Please design the support for a work lamp on the nose of a tracked inspection carrier. The nose is an upright wall of 3 mm steel. Taking the support's top as datum, the wall continues 115 mm up and 85 mm down.

The lamp weighs 0.37 kg and stands on a foot 32 mm wide and 24 mm deep, with one M8 bolt 27 mm ahead of the wall. A 2 mm rubber pad goes underneath. Its nut has 13 mm flats and is tightened from below. The lamp's lead enters the wall 45 mm above the datum. Jolts of 5 g put about 18 N on the support, with most of the lamp well above it, so the beam must not tremble. It lives in rain and mud. Two lamps a machine, 100 supports a year.

Eighteen newtons won't break anything here; shaking is what matters. A bare tab on the wall would nod with the tall lamp, so the shelf gets a cheek bent down on each side. The cheeks are 40 mm deep at the wall and run 30 mm forward, getting shallower, so the weld to the wall is tall as well as wide.

It is 3 mm S355, laser cut with two bends, 52 mm long, 52 mm wide over the cheeks and 38 mm in front of them. That carries the whole lamp foot with 3 mm to spare on each side. The 9 mm hole sits 27 mm out. Between the cheeks there are 46 mm, enough for a socket on the nut. The shelf is open below, so mud doesn't collect, and its front corners are rounded by 4 mm.

The model, in CadQuery:

```python
"""Lamp shelf."""

import math
import cadquery as cq

SKIN_T, BOX_T, HULL_T = 1.5, 2, 3  # the carrier's three sheet thicknesses; this shelf is HULL_T
BEND_R = {SKIN_T: 1.5, BOX_T: 2, HULL_T: 4}  # inside radius for each thickness
CLEAR = {3: 3.4, 4: 4.5, 5: 5.5, 6: 6.6, 8: 9, 10: 11}  # clearance holes
LAMP_Y = -27
LAMP_SHELF_HALF = 26
LAMP_SHELF_L = 52
GUSSET_L = 30
GUSSET_H = 40


def gusset(length, height, tip, heel):
    """The outline of a shelf's cheek: deep at the wall, shallow at the front."""
    return [(-x, -y) for x, y in ((0, 0), (length, 0), (length, tip), (heel, height), (0, height))]


inside = BEND_R[HULL_T]
back = inside + HULL_T
half = LAMP_SHELF_HALF - back
diagonal = math.sqrt(0.5)

top = (
    cq.Workplane("XY", origin=(0, -LAMP_SHELF_L, -HULL_T))
    .box(2 * half, LAMP_SHELF_L, HULL_T, centered=(True, False, False))
    .edges("|Z and <Y")
    .fillet(4)
    .faces(">Z")
    .workplane(origin=(0, LAMP_Y, 0))
    .hole(CLEAR[8])
)

# quarter bend, drawn about its own axis
bend = (
    cq.Workplane("XZ", origin=(half, 0, -back))
    .moveTo(0, inside)
    .lineTo(0, back)
    .threePointArc((back * diagonal, back * diagonal), (back, 0))
    .lineTo(inside, 0)
    .threePointArc((inside * diagonal, inside * diagonal), (0, inside))
    .close()
    .extrude(GUSSET_L)
)
cheek = (
    cq.Workplane("YZ", origin=(half + inside, 0, -back))
    .polyline(gusset(GUSSET_L, GUSSET_H - back, 6, 3))
    .close()
    .extrude(HULL_T)
)
flange = bend.union(cheek)

result = top.union(flange).union(flange.mirror("YZ"))
```
